- Closes the rod end of a robot's balancing cylinder, and guides and seals its rod.
- Datum: its seat on the oil manifold, a face with a 78 mm bore. Outward is positive.
- The barrel stands in that bore, its end 0.3 mm below the seat. It has an M68 x 2 thread to -26 mm, then a smooth 63 mm bore from -28 mm.
- The gland also holds the manifold in place.
- Rod: 36 mm, ground and chromed, 260 mm of travel. A reduced neck comes as near as 15 mm, and no seal may touch it.
- The piston comes no nearer than -60 mm.
- Oil at 223 bar in hard use, 290 at most; dust and hose water outside.
- 1,000 a year, serviceable with hand tools.

At 290 bar the oil pushes on the ring between bore and rod: 29 x 2,099 mm² = 61 kN. The M68 x 2 thread has 16 mm of full form. Taking half of that cylinder in shear gives about 36 MPa, so ductile iron is ample. The gland is turned complete.

A 90 mm collar, 10 mm thick, bears on the manifold. Because the barrel stops 0.3 mm short, tightening clamps the manifold and not the barrel.

From inside outward the bore holds a guide band, the rod seal and the wiper. The bore itself is 36.3 mm, so the rod runs on the band and never on iron. The inner spigot reaches 38 mm deep, where an O-ring seals in the smooth bore and keeps oil off the thread. Its groove is widened on the dry side for a back-up ring, which stops the rubber creeping into the gap. Two 8 mm holes in the outer face take a pin spanner.

The part in build123d (millimetres):

```python
"""Balancer gland."""

import math
from typing import NamedTuple
from build123d import *

PITCH = {3: 0.5, 4: 0.7, 5: 0.8, 6: 1, 8: 1.25, 10: 1.5, 12: 1.75, 16: 2, 20: 2.5, 24: 3}


def polar(radius, angle):
    return radius * math.cos(math.radians(angle)), radius * math.sin(math.radians(angle))


def ring(circle, count, start=0):
    return [polar(circle / 2, start + 360 * k / count) for k in range(count)]


CORD = 3
BORE = 63
ROD_D = 36
BARREL_THREAD = (68, 2, 22)
GLAND_IN = 38
GLAND_OUT = 10
GLAND_D = 90
SPANNER_HOLES = ring(66, 2)
BAND_THICK = 1.5
ROD_BAND = 9.7
METAL_GAP = 0.15
CUP_HIGH = 4
CUP_GROOVE = 6.3
WIPER_GROOVE = 4
BACK_UP = 1.4  # width of the PTFE ring on the dry side of each O-ring of gland and manifold


def turned(profile, at=Location()):
    """The (r, z) profile revolved about z."""
    with BuildPart() as part:
        with BuildSketch(Plane.XZ):
            Polygon(*profile, align=None)
        revolve(axis=Axis.Z)
    return at * part.solid()


def round_bar(d, start, end, at=Location(), bore=0):
    return turned([(bore / 2, start), (d / 2, start), (d / 2, end), (bore / 2, end)], at)


class Holes(NamedTuple):
    """Holes from z = 0 of `at` downward: "drill", "flat" (a counterbore), "tap" or "ream". above: how far rough metal may stand over them."""
    at: Location
    points: list
    d: float
    depth: float
    kind: str = "drill"
    fine: float = 0
    above: float = 0

    @property
    def pitch(self):
        return self.fine or PITCH[self.d]

    @property
    def drill(self):
        """The drill's diameter, and the depth of that diameter."""
        if self.kind == "tap":
            return round(self.d - self.pitch + 0.01, 1), self.depth + 3 * self.pitch
        return (self.d - 0.2, self.depth + 1) if self.kind == "ream" else (self.d, self.depth)

    def solids(self):
        d, depth = self.drill
        point = 0 if self.kind == "flat" else d / 2 * math.tan(math.radians(20))
        step = [(d / 2, -self.depth), (self.d / 2, -self.depth)] if d != self.d else []
        hole = turned([(0, -depth - point), (d / 2, -depth), *step, (self.d / 2, self.above), (0, self.above)])
        return [place * hole for place in self.places()]

    def places(self, z=0):
        return [self.at * Pos(x, y, z) for x, y in self.points]

    def threads(self):
        return [thread(False, self.d, 0, -self.depth, place, self.pitch) for place in self.places()] if self.kind == "tap" else []


def thread(male, d, start, end, at=Location(), pitch=None):
    return {"male": male, "d": d, "pitch": pitch or PITCH[d], "from": point(at, 0, 0, start), "to": point(at, 0, 0, end)}


def point(frame, *xyz):
    return [round(v, 4) for v in (frame * Pos(*xyz)).position]


def machine(cuts):
    """Takes the cuts out of the part that is being built."""
    add([solid for cut in cuts for solid in cut.solids()], mode=Mode.SUBTRACT)


def cord_room(d, z, dry=0):
    """Root diameter, from and to, for an O-ring on a shaft of diameter d: a fifth of the cord is squeezed. dry: the side on which a back-up ring lies."""
    return d - 1.6 * CORD, *(z + side * (CORD * 2 / 3 + BACK_UP * (side == dry)) for side in (-1, 1))


def cord_groove(d, z, dry=0):
    root, *ends = cord_room(d, z, dry)
    return round_bar(d + 1, *ends, bore=root)


def sleeve(profiles):
    outside, inside = profiles
    return turned([*outside, *inside[::-1]])


def stud_profile(d, pitch, long, start, way=1):
    """A male thread from its shoulder outward, with a relief and a chamfer."""
    core = d / 2 - 0.75 * pitch
    return [(r, start + way * z) for r, z in ((core, 0), (core, 2 * pitch), (d / 2, 2 * pitch), (d / 2, long - pitch), (d / 2 - pitch, long))]


GLAND_SEAL, ROD_BAND_Z, ROD_SEAL_Z, WIPER_Z, GLAND_BORE_R = (BORE, 5 - GLAND_IN, 1), -33, -10, GLAND_OUT - 6, ROD_D / 2 + METAL_GAP
GLAND_PROFILE = ([(BORE / 2 - 0.5, -GLAND_IN), (BORE / 2 - 0.03, 0.5 - GLAND_IN), (BORE / 2 - 0.03, -BARREL_THREAD[2]), *stud_profile(*BARREL_THREAD, 0, -1)[::-1],
                  (GLAND_D / 2, 0), (GLAND_D / 2, GLAND_OUT - 1), (GLAND_D / 2 - 1, GLAND_OUT)],
                 [(ROD_D / 2 + 1, -GLAND_IN), (GLAND_BORE_R, 2 - GLAND_IN), (GLAND_BORE_R, GLAND_OUT)])
GLAND_GROOVES = [(ROD_D + 2 * BAND_THICK, ROD_BAND_Z, ROD_BAND_Z + ROD_BAND), (ROD_D + 2 * CUP_HIGH, ROD_SEAL_Z - CUP_GROOVE, ROD_SEAL_Z),  # diameter, from, to
                 (ROD_D + 2 * CUP_HIGH, WIPER_Z, WIPER_Z + WIPER_GROOVE), (ROD_D + 2 * CUP_HIGH - 2, WIPER_Z + WIPER_GROOVE - 1, GLAND_OUT + 1)]
GLAND_KEY = Holes(Pos(0, 0, GLAND_OUT), SPANNER_HOLES, 8, 5)

with BuildPart() as part:
    add(sleeve(GLAND_PROFILE))
    add([cord_groove(*GLAND_SEAL), *(round_bar(*groove) for groove in GLAND_GROOVES)], mode=Mode.SUBTRACT)
    machine([GLAND_KEY])

result = part.part
```
